The grinder dresses its wheel with a diamond that a hand lever draws across the rim. This ram carries the diamond. Datum: the ram's axis, at the 50 mm wheel's middle plane; distances run rearward with the ram at mid-stroke.

- The ram slides in an iron body with a bore of 45, from 166 to 370. The body is slit, and is closed until the ram drags. A wiper plate begins at 162.
- The diamond's upright sleeve, 32.05 outside, is pressed in at the datum, from 22 below the axis to 23 above.
- The lever's crank drives a 10 mm pin at 106; its arm lies 45 to 51 to the right.
- An M8 set screw in the body, at 270, ends 18 above the axis.

Travel is 28 each way, and the ram must neither turn nor run out further. Allow 50 N at the diamond. Abrasive dust and water are everywhere. 60 a year.

Dressing copies the ram's movement onto the wheel, so the ram must be straight, stiff and free of play. I turn shaft and head from one C45 bar, grind the shaft to 44.90, hard-chrome it against the abrasive dust, and grind the chrome to 44.99 for the bore of 45. That leaves 0.045 of chrome all round; chromed after its last grinding, the shaft would not enter the bore.

Fully forward, the diamond stands 194 in front of the body. There 50 N bend the shaft by 50 × 194³ / (3 × 210 000 × 201 000) = 0.003 mm. The shaft ends at 337, so 143 of it are still guided then. Fully back, it stays 5 inside the body.

The head is 52 × 52 × 46, with 10 of wall round the sleeve's bore. The pin's hole, 10 wide, reaches to the shaft's middle.

A keyway 8.06 wide and 5.5 deep runs on the body's set screw, which keeps the diamond upright. Its round ends, 56 apart between centres, stop the stroke. The diamond thus passes each side of the wheel by 3.

The part in OpenSCAD (millimetres):

```openscad
// Dresser ram.

$fn = 96;
eps = 0.01;

DRESS_PIN_Y = 106;
DRESS_END = 370;
DRESS_RAM_D = 45;
DRESS_STROKE = 28;
DRESS_KEY_Y = 270;
DRESS_RAM_END = DRESS_END - DRESS_STROKE - 5;
DRESS_SLEEVE_D = 32;
DRESS_HEAD = [26, 23];
DRESS_PIN_HOLE_D = 10;
DRESS_KEYWAY_Z = 17;
DRESS_KEYWAY_WIDTH = 8.06;
DRESS_RAM_PLAY = 0.01;

half = DRESS_HEAD[0];
top = DRESS_HEAD[1];

module bore(d, z0, z1) {
    translate([0, 0, z0 - eps])
        cylinder(d = d, h = z1 - z0 + 2 * eps);
}

module pin_hole() {
    translate([DRESS_RAM_D / 2 + eps, DRESS_PIN_Y, 0])
        rotate([0, -90, 0])
            cylinder(d = DRESS_PIN_HOLE_D, h = DRESS_RAM_D / 2 + eps);
}

// A round-ended slot between the centres a and b.
module slot(a, b, width, depth) {
    hull()
        for (p = [a, b])
            translate(p)
                cylinder(d = width, h = depth);
}

module ram() {
    difference() {
        union() {
            rotate([-90, 0, 0])
                cylinder(d = DRESS_RAM_D - DRESS_RAM_PLAY, h = DRESS_RAM_END);
            cube([2 * half, 2 * half, 2 * top], center = true);
        }
        bore(DRESS_SLEEVE_D, -top, top);
        pin_hole();
        // keeps it upright, and ends the stroke
        slot([0, DRESS_KEY_Y - DRESS_STROKE, DRESS_KEYWAY_Z],
             [0, DRESS_KEY_Y + DRESS_STROKE, DRESS_KEYWAY_Z],
             DRESS_KEYWAY_WIDTH, 8);
    }
}

ram();
```
